- Lid over the ball screw and rails of a gantry's cross axis, which a carriage straddles. It comes off for greasing.
- Datum: underside and centreline of the axis; lengths from the motor end of its 740 mm base.
- It rests on two end plates, 8 mm thick at the motor end and 6 mm at the other. Their flat tops are 63.5 up and 56.2 wide; below, they slope out to 81.2 wide at 57.5 up.
- M3 threads in those tops at ±12, 4 mm outside one end of the base and 3 mm outside the other.
- The carriage moves under and round it: deck 60 up and ±30 wide, arms 53 up, wings rising outside ±47 to a plate 69 up.
- A 20 N press by hand at mid-length must not make it touch the carriage.
- The same section covers three other axes; this length, 100 a year.

The carriage leaves a thin, bent gap, the same all along, and four axes share it: that asks for an extrusion. I use 6063, sawn to 754 mm so that it covers both end plates, then drilled and anodised.

The top is 2.5 mm thick and lies on the end plates, 3 mm below the carriage's plate. Its sides slope down to lips 4 mm thick, 90 mm apart outside. That leaves 2 mm to the wings and, with the lips ending 55 mm up, 2 mm to the arms. Inside, the lips are 82 mm apart, 0.4 mm clear of each plate's side, so the cover sits on the flat tops and doesn't wedge.

The folded shape gives about 2,100 mm⁴. A 20 N press at the middle bends it 20 x 740³ / (48 x 70,000 x 2,100) = 1.1 mm, within the gap. Four M3 screws hold it. A shallow line runs along each side of the top.

CAD program (build123d, mm):

```python
"""X cover."""

from dataclasses import dataclass
from build123d import *

PX = (1, 0, 0)
PZ = (0, 0, 1)
SUNK = (Align.CENTER, Align.CENTER, Align.MAX)
PITCH = {3: 0.5, 4: 0.7, 5: 0.8, 6: 1.0, 8: 1.25, 12: 1.75}
TAP_DRILL = {3: 2.5, 4: 3.3, 5: 4.2, 6: 5.0, 8: 6.8, 12: 10.2}
CLEARANCE = {3: 3.4, 4: 4.5, 5: 5.5, 6: 6.6, 8: 9.0, 12: 14.0}
COUNTERBORE = {3: 6.0, 4: 7.6, 5: 9.5, 8: 15.0}
COUNTERSINK = 2.24  # head of ISO 10642, in diameters
REAM_STOCK = 0.2
REAM_RUNOUT = 1.0
DOWEL_PLAY, DOWEL_FLOAT = 0.04, 1  # of a dowel in a slot: across it, and each way along it


@dataclass
class Holes:
    """Like holes that open toward `way` at the points `at`. Size is the thread, the dowel, or the diameter of plain holes."""
    kind: str  # plain, clear, counterbored, countersunk, tapped, reamed or slotted
    size: float
    way: tuple
    at: list
    depth: float
    seat: float = 0  # depth of the counterbore
    blind: bool = False
    along: tuple = None  # the direction of a slot

    @property
    def drill_depth(self):
        return self.depth + self.blind * (REAM_RUNOUT if self.kind == "reamed" else 2 * PITCH[self.size])


def grid(xs, ys, zs):
    """Every combination of the given coordinates."""
    many = lambda v: v if isinstance(v, (list, tuple, range)) else [v]
    return [(x, y, z) for x in many(xs) for y in many(ys) for z in many(zs)]


def pair(half, middle=0):
    return [middle - half, middle + half]


def mirrored(half):
    """A closed outline from its right half."""
    return [*half, *((-a, b) for a, b in reversed(half))]


TABLE_W = 710
HALF = 55
COVER_TOP, COVER_FLAT, COVER_HALF, COVER_EAVE, COVER_LIP, COVER_T, LIP_T = 66, 29, 45, 59, 55, 2.5, 4
COVER_SEAM_Y, COVER_SEAM_DEPTH = (27.4, 28), 0.4
RAIL_PITCH = 60
RAIL_END = 20
RAIL_SETBACK = 18
CARRIAGE_L = 108
FLAG_L = 90
NUT_FLANGE_T = 10
DRIVE_PLATE_T = 8
END_CAP_T = 6
DRIVE_BOSS = 19
SENSOR_Y = 5
SENSOR_OVERRUN = 3
HOME_OFFSET = 30
SPLITTER_OFFSET = 80
COVER_UNDERSIDE = [(COVER_HALF - LIP_T, COVER_EAVE - 1.5), (COVER_FLAT - 0.5, COVER_TOP - COVER_T)]
COVER_SEAM = [(COVER_SEAM_Y[0], COVER_TOP), *((y, COVER_TOP - COVER_SEAM_DEPTH) for y in COVER_SEAM_Y), (COVER_SEAM_Y[1], COVER_TOP)]
COVER_HALF_SECTION = [*COVER_SEAM, (COVER_FLAT, COVER_TOP), (COVER_HALF, COVER_EAVE), (COVER_HALF, COVER_LIP), (COVER_HALF - LIP_T, COVER_LIP), *COVER_UNDERSIDE]
COVER_SECTION = mirrored(COVER_HALF_SECTION)


@dataclass
class Servo:
    """A servo's standard face, and the housing and coupling that go with it."""
    flange: int
    pilot: int
    pcd: int
    thread: int
    shaft: int
    length: int
    flange_t: int
    housing: int
    housing_l: int
    housing_bore: int
    coupling: int
    magnets: int


SERVO_60 = Servo(60, 50, 70, 5, 14, 91, 8, 64, 47, 44, 34, 30)  # standard 60 mm servo face


@dataclass
class Axle:
    """One of the three axes. `carriage` is the place of the carriage's nut end; `sense` is -1 where the joint counts against the module's x."""
    name: str
    length: int
    carriage: int
    stroke: tuple
    sense: int
    lead: int
    servo: Servo
    mounts: tuple
    dowels: tuple = ()

    @property
    def rail_holes(self):
        last = self.length - RAIL_SETBACK - RAIL_END
        return sorted(range(last, DRIVE_BOSS + RAIL_END, -RAIL_PITCH))

    @property
    def sensors(self):
        """Drive-end limit, home and idle-end limit: x, y and the way that each one's lead points.
        The nut's flange and the flag behind it make one target, 100 long, which stays over a limit until the carriage is on its bumpers."""
        near, far = sorted(self.carriage + self.sense * s for s in self.stroke)
        first = near - NUT_FLANGE_T - SENSOR_OVERRUN
        return [(first, SENSOR_Y, 1), (first + HOME_OFFSET, -SENSOR_Y, 1), (far + FLAG_L + SENSOR_OVERRUN, SENSOR_Y, -1)]

    @property
    def splitter(self):
        return self.sensors[0][0] + SPLITTER_OFFSET


Y_MIDDLES = (HALF, TABLE_W - HALF)
BEAM_SCREWS = 15
X_START = 756
Z_MIDDLE = 484
X_AXIS = Axle("X", 740, X_START - Z_MIDDLE - CARRIAGE_L // 2, (-310, 90), -1, 10, SERVO_60,
              tuple(X_START - y for middle in Y_MIDDLES for y in pair(BEAM_SCREWS, middle)))
COVER_SCREW_Y = pair(12)


def cover_screws(axle):
    return Holes("clear", 3, PZ, grid((-DRIVE_PLATE_T / 2, axle.length + END_CAP_T / 2), COVER_SCREW_Y, COVER_TOP), COVER_T)


def facing(at, way):
    return Location(Plane(at, z_dir=way))


def dowel_slot(g):
    with BuildSketch(*(Plane(p, g.along, g.way) for p in g.at)) as slot:
        SlotCenterToCenter(2 * DOWEL_FLOAT, g.size + DOWEL_PLAY)
    return slot.sketch


def drill(*groups):
    """Cuts groups of holes into the part that is being built."""
    for g in groups:
        if g.kind == "slotted":
            extrude(dowel_slot(g), g.depth, dir=-Vector(g.way), mode=Mode.SUBTRACT)
            continue
        with Locations(*(facing(p, g.way) for p in g.at)):
            d = g.size if g.kind in ("plain", "tapped", "reamed") else CLEARANCE[g.size]
            Cylinder(d / 2, g.depth, align=SUNK, mode=Mode.SUBTRACT)
            if g.blind:
                core = TAP_DRILL[g.size] if g.kind == "tapped" else g.size - REAM_STOCK
                Cylinder(core / 2, g.drill_depth, align=SUNK, mode=Mode.SUBTRACT)
            if g.kind == "counterbored":
                Cylinder(COUNTERBORE[g.size] / 2, g.seat, align=SUNK, mode=Mode.SUBTRACT)
            if g.kind == "countersunk":
                head = COUNTERSINK * g.size
                Cone(d / 2, head / 2, (head - d) / 2, align=SUNK, mode=Mode.SUBTRACT)


def outline(points, plane=Plane.XY):
    with BuildSketch(plane) as sketch:
        with BuildLine():
            Polyline(*points, close=True)
        make_face()
    return sketch.sketch


axle = X_AXIS

with BuildPart() as cover:
    extrude(outline(COVER_SECTION, Plane.YZ.offset(-DRIVE_PLATE_T)), DRIVE_PLATE_T + axle.length + END_CAP_T, dir=PX)
    drill(cover_screws(axle))

result = cover.part
```
